This piece is the middle of a micro servo's housing: it joins two covers and carries away the motor's heat, 0.35 W when jammed, in air of up to 50 °C. From the centre of its lower end, x along the housing, the covers' rims (23.2 x 12.3 mm, corners R0.8) lie at heights 0 and 13.3 mm, and four 1.2 mm screws pass from one to the other at x ±9.9, y ±4.45. The motor, 8 mm along x and 10 mm across, stands at x 6.2 with its top at 11.3 mm, bedded in silicone. A gear deck must be held with its underside at 11.3 mm; it is 2 mm thick, 21.24 x 10.34 mm, with crush ribs reaching 21.5 x 10.6 mm, and a round sensor housing 9.7 mm across hangs from it at x -5.5. A soft three-core lead is squeezed under the lower edge at the -x end. We need 50,000 a year.

Almost everything here runs straight through from end to end, so I extrude the section in 6063-T6 and saw it to 13.3 mm. Aluminium spreads the motor's heat over the whole band.

The bore is 10.3 mm wide, which leaves 1.0 mm side walls and clears the sensor housing. At the motor it becomes a cradle, 0.15 mm off the can's round sides and 0.1 mm off its outer flat: a thin layer for the silicone. The screws run in 1.4 mm channels open to the bore, because closed holes this small would need fragile pins in the die.

The deck's seat is milled: 21.4 x 10.5 mm and 2.0 mm deep, so the crush ribs bite by 0.05 mm a side. It leaves ledges at the corners and beside the cradle for the deck to rest on, and a 0.3 mm lead-in starts the ribs. The bore's lower edge has a 0.3 mm bevel at the lead's end, and both outer rims a 0.15 mm chamfer, so no sharp edge cuts the insulation.

The part in OpenSCAD (millimetres):

```openscad
// Middle case. Origin: the middle of the lower end.

$fn = 96;

CASE_L = 23.2;
CASE_W = 12.3;
CASE_R = 0.8;
WALL = 1.0;
LEAD_IN = 0.3;
SEAM_CHAMFER = 0.15;  // on both ends of the middle case
MIDDLE_H = 13.3;
SCREW_INSET = 1.7;
SCREW_X = CASE_L / 2 - SCREW_INSET;
SCREW_Y = CASE_W / 2 - SCREW_INSET;
SCREWS = [for (sx = [-1, 1], sy = [-1, 1]) [sx * SCREW_X, sy * SCREW_Y]];
STAGE_1 = [0.2, 9, 48];  // module, teeth of the pinion, teeth of the wheel
STAGE_2 = [0.2, 12, 48];
OUTPUT_X = -5.5;
PIN_X = OUTPUT_X + STAGE_2[0] * (STAGE_2[1] + STAGE_2[2]) / 2;
MOTOR_X = PIN_X + STAGE_1[0] * (STAGE_1[1] + STAGE_1[2]) / 2;
BORE_W = CASE_W - 2 * WALL;
BORE_L = CASE_L - 2 * WALL;
BAY_X = -(BORE_L - BORE_W) / 2;
CHANNEL_W = 1.4;
CRADLE_X = 2.0;
CRADLE_PLAY = 0.1;
PROFILE_R = 0.4;
SEAT_L = 21.4;
SEAT_W = 10.5;
SEAT_R = 1.5;
SEAT_DEPTH = 2.0;
MOTOR_D = 10;
MOTOR_FLATS = 8;
eps = 0.01;


// The cone that chamfers the mouth of a hole of diameter d, which runs up from the origin.
module lead_in(d, size = LEAD_IN) {
    translate([0, 0, -eps])
        cylinder(h = size + 2 * eps, r1 = d / 2 + size + eps, r2 = d / 2 - eps);
}

// The child at the centres of the four corner arcs of a rounded rectangle.
module at_corners(l, w, r) {
    for (sx = [-1, 1], sy = [-1, 1])
        translate([sx * (l / 2 - r), sy * (w / 2 - r), 0])
            children();
}

// The void of the extrusion: the electronics bay, the motor's cradle and four open screw channels.
module case_bore() {
    flat_x = MOTOR_X + MOTOR_FLATS / 2 + CRADLE_PLAY;
    // Rounds the mouths of the channels and the tips of the cradle
    offset(r = -PROFILE_R) offset(delta = PROFILE_R) {
        hull() {
            translate([BAY_X, 0])
                circle(d = BORE_W);
            for (sy = [-1, 1])
                translate([CRADLE_X - PROFILE_R, sy * (BORE_W / 2 - PROFILE_R)])
                    circle(r = PROFILE_R);
        }
        difference() {
            translate([MOTOR_X, 0])
                circle(d = BORE_W);
            translate([flat_x, -BORE_W / 2])
                square([MOTOR_D, BORE_W]);
        }
        for (p = SCREWS)
            hull() {
                translate([p[0] > 0 ? MOTOR_X : BAY_X, 0])
                    circle(d = CHANNEL_W);
                translate(p)
                    circle(d = CHANNEL_W);
            }
    }
}

module case_body() {
    hull()
        at_corners(CASE_L, CASE_W, CASE_R) {
            cylinder(h = MIDDLE_H, r = CASE_R - SEAM_CHAMFER);
            translate([0, 0, SEAM_CHAMFER])
                cylinder(h = MIDDLE_H - 2 * SEAM_CHAMFER, r = CASE_R);
        }
}

// Seat of the gear deck
module seat() {
    translate([0, 0, MIDDLE_H - SEAT_DEPTH])
        hull()
            at_corners(SEAT_L, SEAT_W, SEAT_R)
                cylinder(h = SEAT_DEPTH + eps, r = SEAT_R);
    translate([0, 0, MIDDLE_H - LEAD_IN - eps])
        hull()
            at_corners(SEAT_L, SEAT_W, SEAT_R)
                cylinder(h = LEAD_IN + 2 * eps, r1 = SEAT_R - eps, r2 = SEAT_R + LEAD_IN + eps);
}

difference() {
    case_body();
    translate([0, 0, -eps])
        linear_extrude(MIDDLE_H + 2 * eps)
            case_bore();
    // The lead meets no sharp edge
    translate([BAY_X, 0, 0])
        lead_in(BORE_W);
    seat();
}
```
